A hidden nut for sheet metal on slotted aluminium profile.

- Job: it receives the M5 screws along one edge of a 2 mm sheet that covers the slot, where nobody can reach in to move a nut.
- Two uses. A conveyor bed's end flange has three 5.5 mm holes at 210 mm pitch. An equipment plate has two, 420 mm apart, on each of two rails.
- Slot: 8.2 mm wide at the mouth, with lips 4.5 mm thick; behind them 20 mm wide, narrowing to 11 mm at the floor, 12.2 mm below the face.
- It slides in from the profile's sawn end. The shortest profile is 560 mm long.
- The M5 × 12 screws reach 10 mm below the profile's face.
- Load: a loaded plate of 9 kg hangs on four screws, 22 N each, besides the screws' clamping force.
- 360 a year.

Separate nuts would have to be lined up blind behind the sheet. One bar with all the threads fixes their pitch: when the first screw has caught, the others are in line.

It is a 440 mm length of drawn steel T-nut section, tapped M5 at −210, 0 and +210 mm and zinc plated. The equipment plates use only the outer two threads, so one bar covers both uses. Each end runs 10 mm past its last thread.

The shoulders are 13.5 mm wide and bear 2.65 mm under each lip. A 7.8 mm neck stands 1.2 mm up into the 8.2 mm mouth and keeps the threads on the slot's centreline. With the neck the bar is 7.6 mm thick, from 3.3 to 10.9 mm below the face. A screw that reaches 10 mm therefore engages over 6.7 mm and stays clear of the slot's floor.

Sawing and jig tapping need no special tooling.

The part in CadQuery (millimetres):

```python
"""Plate slot bar. x runs along the slot, z out of its mouth; z = 0 is where the shoulders meet the lips, 4.5 below the profile's face."""

import cadquery as cq

SLOT_BAR_END = 10  # beyond its last hole
BED_SCREW_YS = (-210, 0, 210)

NUT_SIDE = [(3.9, 1.2), (3.9, 0), (6.75, 0), (6.75, -4), (4.35, -6.4)]
NUT_SECTION = NUT_SIDE + [(-y, z) for y, z in NUT_SIDE[::-1]]


def slot_bar(*rows):
    """T-nut section, tapped for all the screws that share a slot: under a sheet, single nuts can't be lined up. Each row is a thread and its places."""
    first, final = rows[0][1][0], rows[0][1][-1]
    length = final - first + 2 * SLOT_BAR_END
    strip = cq.Workplane("YZ").polyline(NUT_SECTION).close().extrude(length / 2, both=True)
    for d, xs in rows:
        strip = (
            strip.faces(">Z")
            .workplane(origin=(0, 0, 0))
            .pushPoints([(x - (first + final) / 2, 0) for x in xs])
            .hole(d)
        )
    return strip


result = slot_bar((5, BED_SCREW_YS))
```
